An aluminium piston slides along a steel rail that stops it turning. This wearing piece sits between the two. All radii are from the piston's axis.

- Rail: 8 mm wide, inner face at 20.5 mm radius, fixed to the wall of a 50 mm bore and greased.
- Pocket in the piston: 12 mm across and 24 mm along the axis, corners 2.5 mm radius, floor at 18.2 mm radius.
- Torque: 8 N m at worst, 5.7 N m in normal lifting, either way, at 100 mm/s.
- The piston may turn by 2° at most, all play included.
- It must be replaceable by hand and need no fixing once the piston is in the bore.
- 500 a year, plus spares.

Aluminium would wear quickly on the steel rail, so the sliding faces are phosphor bronze, milled from flat bar. Outline and channel are cut from one zero, which keeps the two flanks even.

It is a U-shaped shoe. The channel is 8.1 mm wide and the outside is 0.1 mm under the pocket each way. Together that is 0.2 mm at 22.2 mm radius, or 0.5° of turn. The flanks are only 1.9 mm thick, but the pocket backs them.

Height sets the bearing area. At 5.7 mm the outer corners come to 24.6 mm radius, just inside the bore. The flank overlaps the rail by 3.4 mm over 23.75 mm. Normal lifting gives 257 N and 3.2 MPa; the worst case gives 360 N and 4.5 MPa. A 2 mm web joins the flanks and clears the rail by 0.3 mm. The corners would have to rise 0.38 mm to touch the bore, so the web meets the rail first, and the rail keeps the shoe in its pocket.

The part in build123d (millimetres):

```python
"""Key slider. Its underside, z = 0, lies on the pocket's floor at 18.2 mm radius; z points outward, y along the piston's axis."""

from build123d import *

KEY_W = 8
SLIDER_W, SLIDER_L, SLIDER_H, SLIDER_R, SLIDER_WEB, SLIDER_PLAY = 12, 24, 5.7, 2.5, 2, 0.1
BOTTOM = (Align.CENTER, Align.CENTER, Align.MIN)

with BuildPart() as slider:
    with BuildSketch():
        RectangleRounded(SLIDER_W - SLIDER_PLAY, SLIDER_L - SLIDER_PLAY, SLIDER_R)
    extrude(amount=SLIDER_H)
    with Locations((0, 0, SLIDER_WEB)):
        Box(KEY_W + SLIDER_PLAY, SLIDER_L, SLIDER_H, align=BOTTOM, mode=Mode.SUBTRACT)

result = slider.part
```
